- Ends a carriage's travel on top of an aluminium beam by meeting its rubber-like buffer.
- Datum: the beam's top face, the contact plane, and the buffer's axis seen from above.
- Buffer: 30 mm across and 30 mm long, axis 17 mm above the beam.
- Beam: top wall 12 mm thick, with M8 threads on the buffer's line, 15 and 55 mm behind the contact plane. The flat top ends 16 mm to one side of that line.
- Load: 17 kg at 2.5 m/s, 53 J. If the buffer gives 15 mm, the force peaks near 7 kN.
- Room: as the buffer gives, a plate slides over the post 37 mm above the beam. Screw heads must clear it too.
- 160 a year.

Seven kilonewtons, low down on a thin aluminium wall, call for a squat solid block. I saw it from 32 mm square bright-drawn mild-steel bar, drill two holes and blacken it. An angle bracket would bend, and would need as many screws.

The 32 mm face covers the whole buffer, which reaches from 2 to 32 mm above the beam, and it fills the flat top to its edge. Button-head M8 screws add 4.4 mm, so the overhead plate clears them by 0.6 mm. Hot-rolled bar may be that much over size and close the gap; bright-drawn bar is not drawn over size. Cap screws, with 8 mm heads, would hit it.

The block is 70 mm long, to resist tipping. The moment is 7000 x 17 = 119 N m. About the block's rear edge, the front screw, 55 mm away, takes about 2 kN. In shear the two screws share 7 kN, roughly 96 MPa each. The 9 mm holes pass the screws without fitting work.

CAD program (build123d, mm):

```python
"""Stop post. The origin is the block's centre: on the buffer's line seen from above, 16 above the beam's top and 35 behind the contact plane; y runs along the travel, z up."""

from collections import defaultdict, namedtuple
from build123d import *

Y_STOP = (32, 70, 32)
Y_STOP_SCREWS = 20
RIGHT = (1, 0, 0)
FAR = (0, 1, 0)
UP = (0, 0, 1)
DOWN = (0, 0, -1)
SIDES, CUT = (-1, 1), Mode.SUBTRACT
Drilling = namedtuple("Drilling", "at along d depth tap tap_depth sink seat blind ream pitch", defaults=(0, 0, 0, None, False, False, 0))


def at(point, z=UP, x=None):
    """A place: its origin, and where a piece's z and x point."""
    return Plane(point, x_dir=x or (FAR if abs(z[0]) > 0.9 else RIGHT), z_dir=z).location


def drilled(d, points, along, wall, sink=0, seat=None):
    """Holes through a wall; sink: a countersink's diameter; seat: a counterbore's diameter and depth."""
    return [Drilling(p, along, d, wall + 1, sink=sink, seat=seat) for p in points]


def bore(holes):
    """Drills the piece that is being built; threads are plain, at the major diameter."""
    kinds = defaultdict(list)
    for hole in holes:
        kinds[hole[2:]].append(at(hole.at, tuple(-v for v in hole.along)))
    for (d, depth, tap, tap_depth, sink, seat, is_blind, *_), places in kinds.items():
        mouth = (sink / 2, 0), (d / 2, (d - sink) / 2)
        mouth = mouth if sink else ((seat[0] / 2, 0), (seat[0] / 2, -seat[1]), (d / 2, -seat[1])) if seat else ((tap / 2, 0), (tap / 2, -tap_depth), (d / 2, -tap_depth)) if tap else ((d / 2, 0),)
        with Locations(*places):
            add(turned([(0, 0), *mouth, (d / 2, -depth), (0, -depth - 0.3 * d * is_blind)]), mode=CUT)


def outline(points, radius=0, plane=Plane.XY):
    with BuildSketch(plane) as sketch:
        Polygon(*(points if sum(a[0] * b[1] - a[1] * b[0] for a, b in zip(points, [*points[1:], points[0]])) > 0 else points[::-1]), align=None)
        if radius:
            fillet(sketch.vertices(), radius)
    return sketch.sketch


def turned(profile):
    """A round body about z from (radius, z) points."""
    with BuildPart() as body:
        revolve(outline(profile, plane=Plane.XZ), Axis.Z)
    return body.part


Stock = namedtuple("Stock", "axis section length holes", defaults=((),))


def rect(w, h):
    return {"type": "rect", "w": w, "h": h}


STOP_POST = Stock("Y", rect(Y_STOP[2], Y_STOP[0]), Y_STOP[1], drilled(9, [(0, t * Y_STOP_SCREWS, Y_STOP[2] / 2) for t in SIDES], DOWN, Y_STOP[2]))
stock = STOP_POST

s = stock.section
with BuildPart() as bar:
    with BuildSketch({"X": Plane.YZ, "Y": Plane.ZX, "Z": Plane.XY}[stock.axis].offset(-stock.length / 2)):
        if s["type"] == "box":
            RectangleRounded(s["w"], s["h"], s["r"])
            RectangleRounded(s["w"] - 2 * s["wall"], s["h"] - 2 * s["wall"], s["r"] - s["wall"], mode=CUT)
        elif s["type"] == "rect":
            RectangleRounded(s["w"], s["h"], s["r"]) if "r" in s else Rectangle(s["w"], s["h"])
        elif s["type"] == "angle":
            Rectangle(s["w"], s["wall"], align=Align.MIN)
            Rectangle(s["wall"], s["h"], align=Align.MIN)
        elif s["type"] == "tube":
            Circle(s["d"] / 2)
            Circle(s["d"] / 2 - s["wall"], mode=CUT)
        else:
            add(outline(s["outline"]))
            for void in s["holes"]:
                add(outline(void), mode=CUT)
    extrude(amount=stock.length)
    bore(stock.holes)

result = bar.part
```
